An electronics cover is screwed onto a square aluminium pedestal, metal on metal. This part keeps dust and splashes out of the joint, to IP54.

- Pedestal: a flat rim, 120 mm square outside and 112 mm inside.
- Cover: a recess 118 mm square with corners of 9 mm radius, 0.8 mm deep, facing the rim.
- Four M4 screws stand outside the recess, two on each of two opposite sides.
- The inner 106 mm square must stay free for plugs and leads.
- Warm air inside, traces of oil, 0 to 40 °C outside.
- The cover is opened for service, and the part must not slip sideways while it is refitted.
- The joint stands upright, and the cover goes on from the side.
- 30,000 a year.

Since the metal faces meet, the recess's depth and the sheet's thickness set the squeeze, not the screws. A sheet 1 mm thick in 0.8 mm is pressed by 20 %, which is enough for splashes and gentle on four M4 screws. But ordinary 1 mm sheet may come 0.2 mm thin, and would then not be pressed at all. So the sheet is ordered at 1 ± 0.1 mm, and the cover's designer is asked to have the recess milled 0.75 to 0.8 mm deep, which keeps the squeeze between 11 and 32 %.

NBR stands the oil and the warmth. A flat frame can be cut from sheet with a steel-rule die, which costs little and needs no mould.

The outside is 117.4 mm square, 0.3 mm smaller per side than the recess, so it drops in and is located by the recess's edge. That edge stops it from sliding, but alone would let the loose frame tip out of the upright cover. So a few dabs of mineral grease in the recess, which NBR stands, hold it until the screws are in; they are renewed at each refit. The corners follow at 8.7 mm radius. The frame is 4 mm wide, which keeps it stiff enough to handle. Of that width 2.7 mm bears on the pedestal's rim. The opening left is 109.4 mm, wider than the plugs and leads need.

The model, in build123d:

```python
"""Controller gasket. Dabs of mineral grease hold it in the cover's recess until the screws are in."""

from build123d import *

BOX_W = 120
BOX_H = 120
BOX_R = 10
GASKET_RIM = 1
GASKET_W = 4
GASKET_T = 1  # sheet of 1 +/- 0.1, for a recess 0.75 to 0.8 deep
GASKET_SEAT = (BOX_W - 2 * GASKET_RIM, BOX_H - 2 * GASKET_RIM, BOX_R - GASKET_RIM)

with BuildPart() as gasket:
    with BuildSketch():
        RectangleRounded(GASKET_SEAT[0] - 0.6, GASKET_SEAT[1] - 0.6, GASKET_SEAT[2] - 0.3)
        offset(amount=-GASKET_W, mode=Mode.SUBTRACT)
    extrude(amount=GASKET_T)

result = gasket.part
```
